This part closes the front of a small air cylinder, guides its rod and bolts the whole cylinder to a plate 8 mm below the axis. Measured back from its front face, two screws sit at 8 mm, 12 mm apart (M3 from above or M4 from below, heads below 18 mm over the plate), and an M5 fitting with a 4 mm stud enters from the top at 15.5 mm. An 11 × 10 mm steel tube turns in by 40° from 22.1 mm, over a length of 1.2 mm, and the piston's bumper stops at 24.7 mm. A 3.94 mm rod slides through with a 4 × 7 × 2.1 lip seal, and an O-ring 8 × 1 seals the tube's bore. Loads are 33 N sideways from the rod, 4 N·m from the tube, 0.3 kN from the bumper and 1.2 MPa proof pressure. The halls are damp; 20,000 are needed a year, as light and cheap as possible.

One piece does the mounting, guiding and sealing. It is sawn from extruded 6061 profile, turned at both ends, milled and anodised against damp. The T4 temper is soft enough to swage a 0.45 mm lip over the turned-in tube, which also butts on a solid step.

The rod runs directly in a 4 mm land, 8.4 mm long: 33 / (4 × 8.4) = 1 MPa on average, so no bush is fitted. Ahead of it, the seal sits in a closed 7 mm groove, fed in through a 4.6 mm mouth with broken edges. Behind it, a 5 mm relief leaves a ring passage for air from the port.

The block is 16 mm high, so M3 heads on top would reach 19 mm; 4 mm deep notches sink them. They run out to the sides for easy milling. The 3.3 mm screw holes clear M3 and are the tapping size for the M4 threads below. The O-ring's groove is 8.4 mm across, for 20% squeeze.

The part in OpenSCAD (millimetres):

```openscad
// Front cover. Origin on the rod's axis in the front face; the spigot points to -x, the port to +z.

$fn = 96;
EPS = 0.01;

BORE = 10;
EDGE = 0.3;
SMALL_EDGE = 0.2;
FINE_EDGE = 0.1;
DRILL_POINT = 118;
TAP_LEAD = 2.5;  // pitches that a tap goes past the full thread
PORT_D = 5;
PORT_PITCH = 0.8;
PORT_DRILL = PORT_D - PORT_PITCH;
PORT_MOUTH = 5.6;
PORT_CHIP_ROOM = 1.3;  // drilled below the tap's tip
TUBE_D = 11;
TUBE_WALL = (TUBE_D - BORE) / 2;
SEAM_ANGLE = 40;
SEAM_BEND = 2.6;  // from a cover's shoulder to where the tube turns in
SEAM_RUN = 1.2;  // length of tube under the lip
LIP_T = 0.45;
LIP_TIP = 0.1;  // down the cone from the bend
LIP_ROOT = 1.7;
FLANK_ANGLE = 15;  // the roller's steep side
ROLLER_NOSE = 0.2;  // the root that it leaves
COLLAR_D = TUBE_D;  // the lip is swaged from it; its foot stays as a low ring on the shoulder
SPIGOT_L = 5.2;
SPIGOT_D = BORE - 0.05;  // slip fit in the tube after anodising
SPIGOT_LEAD = 0.3;
GASKET_GROOVE_D = 8.4;  // 20% squeeze, 75% fill
GASKET_GROOVE_W = 1.3;
GASKET_GROOVE_S = SEAM_BEND + 0.5;  // from the shoulder
BLOCK_L = 19.5;
BLOCK_W = 19;
BLOCK_H = 16;
BLOCK_BEVEL = 0.8;
MOUNT_X = 8;
MOUNT_PITCH = 12;
MOUNT_HOLE = 3.3;  // passes an ISO 4762 M3 screw from above
MOUNT_THREAD = 4;  // M4 from below
MOUNT_THREAD_PITCH = 0.7;
MOUNT_THREAD_L = 7;
MOUNT_TAPPED_L = MOUNT_THREAD_L + TAP_LEAD * MOUNT_THREAD_PITCH;
NOTCH_W = 6.5;
NOTCH_DEPTH = 4;
NOTCH_EDGE = 0.2;
FRONT_PORT_X = 15.5;
MOUTH_D = 4.6;  // passes the rod seal pinched flat, 3.6 x 2.1 over its lips
GLAND_X = 1.5;
GLAND_W = 2.5;
GLAND_D = 7;
GUIDE_LEAD_D = 4.3;  // eases the guide's loaded edge
GUIDE_LEAD_ANGLE = 60;
RELIEF_X = 13;  // air passage round the rod
RELIEF_D = 5;
FRONT_PORT_TAPPED_L = (BLOCK_H - RELIEF_D) / 2 + 3 * PORT_PITCH;  // full thread right through to the passage
FRONT_PORT_DEPTH = FRONT_PORT_TAPPED_L + PORT_CHIP_ROOM;
ROD_D = 4;

top = BLOCK_H / 2;
sides = [-1, 1];

// [distance from the shoulder, radius] of a point so far down the seam's cone and so far out from the tube's inside.
function on_seam(down, out) = [
    SEAM_BEND - down * cos(SEAM_ANGLE) - out * sin(SEAM_ANGLE),
    BORE / 2 - down * sin(SEAM_ANGLE) + out * cos(SEAM_ANGLE)
];

// The point at that radius on the steep side of the rolled V groove.
function on_flank(radius) =
    let (root = on_seam(LIP_ROOT, TUBE_WALL + LIP_T))
    [root[0] - ROLLER_NOSE - (radius - root[1]) * tan(FLANK_ANGLE), radius];

// From the tube's end face, over the lip, across the root of the V groove.
function rolled_lip() =
    let (outside = TUBE_WALL + LIP_T, root = on_seam(LIP_ROOT, outside))
    [
        on_seam(SEAM_RUN, TUBE_WALL),
        on_seam(LIP_TIP, TUBE_WALL),
        on_seam(LIP_TIP, outside),
        root,
        on_flank(root[1])
    ];

// From the spigot's end on the axis, over its lead-in, down the cone that the tube is rolled onto.
function spigot_outline() =
    let (r = SPIGOT_D / 2)
    [
        [SPIGOT_L, 0],
        [SPIGOT_L, r - SPIGOT_LEAD * tan(30)],
        [SPIGOT_L - SPIGOT_LEAD, r],
        on_seam((BORE / 2 - r) / sin(SEAM_ANGLE), 0),
        on_seam(SEAM_RUN, 0)
    ];

// Spigot, lip and collar, rooted in the block behind the cover's shoulder.
function seam_outline() = concat(
    spigot_outline(),
    rolled_lip(),
    [on_flank(COLLAR_D / 2), [-EDGE, COLLAR_D / 2], [-EDGE, 0]]
);

// Half section of the O-ring's groove, with its edges broken.
function gasket_groove() =
    let (
        near = GASKET_GROOVE_S,
        far = GASKET_GROOVE_S + GASKET_GROOVE_W,
        root = GASKET_GROOVE_D / 2,
        rim = SPIGOT_D / 2
    )
    [
        [near - 2 * FINE_EDGE, rim + FINE_EDGE],
        [near, rim - FINE_EDGE],
        [near, root],
        [far, root],
        [far, rim - FINE_EDGE],
        [far + 2 * FINE_EDGE, rim + FINE_EDGE]
    ];

function point_length(d) = d / 2 / tan(DRILL_POINT / 2);

// Half section of a blind hole that ends in the drill's point.
function drilled(d, depth) = [
    [-EPS, 0], [-EPS, d / 2], [depth, d / 2], [depth + point_length(d), 0]
];

// Draws [distance along the axis, radius] points for rotate_extrude.
module half_section(points) {
    polygon([for (p = points) [p[1], p[0]]]);
}

module block() {
    intersection() {
        // block with broken edges
        translate([-BLOCK_L / 2, 0, 0])
            hull()
                for (inset = [[0, 1, 1], [1, 0, 1], [1, 1, 0]])
                    cube([BLOCK_L, BLOCK_W, BLOCK_H] - 2 * EDGE * inset, center = true);
        // the extruded profile bevels the two upper long edges
        translate([-BLOCK_L - EPS, 0, 0])
            rotate([90, 0, 90])
                linear_extrude(BLOCK_L + 2 * EPS)
                    polygon([
                        [-BLOCK_W / 2, -top],
                        [BLOCK_W / 2, -top],
                        [BLOCK_W / 2, top - BLOCK_BEVEL],
                        [BLOCK_W / 2 - BLOCK_BEVEL, top],
                        [-BLOCK_W / 2 + BLOCK_BEVEL, top],
                        [-BLOCK_W / 2, top - BLOCK_BEVEL]
                    ]);
    }
}

// spigot, lip and collar, with the O-ring's groove
module spigot() {
    translate([-BLOCK_L, 0, 0])
        rotate([0, -90, 0])
            rotate_extrude()
                difference() {
                    half_section(seam_outline());
                    half_section(gasket_groove());
                }
}

// mouth, seal groove and rod guide, with no sharp edge on the seal's way
module rod_passage() {
    mouth_r = MOUTH_D / 2;
    guide_x = GLAND_X + GLAND_W;
    lead_l = (GUIDE_LEAD_D - ROD_D) / 2 / tan(GUIDE_LEAD_ANGLE / 2);
    mouth = [
        [-EPS, mouth_r + EDGE + EPS],
        [EDGE, mouth_r],
        [GLAND_X - FINE_EDGE, mouth_r],
        [GLAND_X, mouth_r + FINE_EDGE]
    ];
    gland = [[GLAND_X, GLAND_D / 2], [guide_x, GLAND_D / 2]];
    guide = [[guide_x, GUIDE_LEAD_D / 2], [guide_x + lead_l, ROD_D / 2], [BLOCK_L, ROD_D / 2]];
    rotate([0, -90, 0])
        rotate_extrude()
            half_section(concat([[-EPS, 0]], mouth, gland, guide, [[BLOCK_L, 0]]));
}

// air passage round the rod
module relief() {
    translate([-BLOCK_L - SPIGOT_L, 0, 0])
        rotate([0, 90, 0])
            rotate_extrude() {
                half_section(drilled(RELIEF_D, BLOCK_L + SPIGOT_L - RELIEF_X));
                half_section([
                    [-EPS, 0],
                    [RELIEF_D / 2 + SMALL_EDGE, 0],
                    [-EPS, RELIEF_D / 2 + SMALL_EDGE + EPS]
                ]);
            }
}

// counterbore, open to the side at +y
module notch() {
    translate([-MOUNT_X, 0, top]) {
        hull()
            for (y = [MOUNT_PITCH / 2, MOUNT_PITCH * 3 / 2])
                translate([0, y, -NOTCH_DEPTH])
                    cylinder(d = NOTCH_W, h = NOTCH_DEPTH + EPS);
        hull()
            for (y = [MOUNT_PITCH / 2, MOUNT_PITCH * 3 / 2])
                translate([0, y, -2 * NOTCH_EDGE])
                    cylinder(
                        r1 = NOTCH_W / 2 - NOTCH_EDGE,
                        r2 = NOTCH_W / 2 + NOTCH_EDGE + EPS,
                        h = 2 * NOTCH_EDGE + EPS
                    );
    }
}

// Goes down from the origin, with a 90 degree countersink.
module countersunk_hole(r, sink_r, depth) {
    translate([0, 0, -depth])
        cylinder(r = r, h = depth + EPS);
    translate([0, 0, -sink_r])
        cylinder(r1 = 0, r2 = sink_r + EPS, h = sink_r + EPS);
}

difference() {
    union() {
        block();
        spigot();
    }
    rod_passage();
    relief();
    // counterbores, open to the sides
    notch();
    mirror([0, 1, 0]) notch();
    // mounting holes, tapped from below
    for (side = sides) {
        translate([-MOUNT_X, side * MOUNT_PITCH / 2, top - NOTCH_DEPTH])
            countersunk_hole(MOUNT_HOLE / 2, MOUNT_HOLE / 2 + EDGE, BLOCK_H);
        translate([-MOUNT_X, side * MOUNT_PITCH / 2, -top])
            rotate([180, 0, 0])
                countersunk_hole(MOUNT_THREAD / 2, MOUNT_THREAD / 2 + EDGE, MOUNT_TAPPED_L);
    }
    // port
    translate([-FRONT_PORT_X, 0, top]) {
        countersunk_hole(PORT_D / 2, PORT_MOUTH / 2, FRONT_PORT_TAPPED_L);
        translate([0, 0, -FRONT_PORT_DEPTH])
            cylinder(d = PORT_DRILL, h = FRONT_PORT_DEPTH + EPS);
    }
}
```
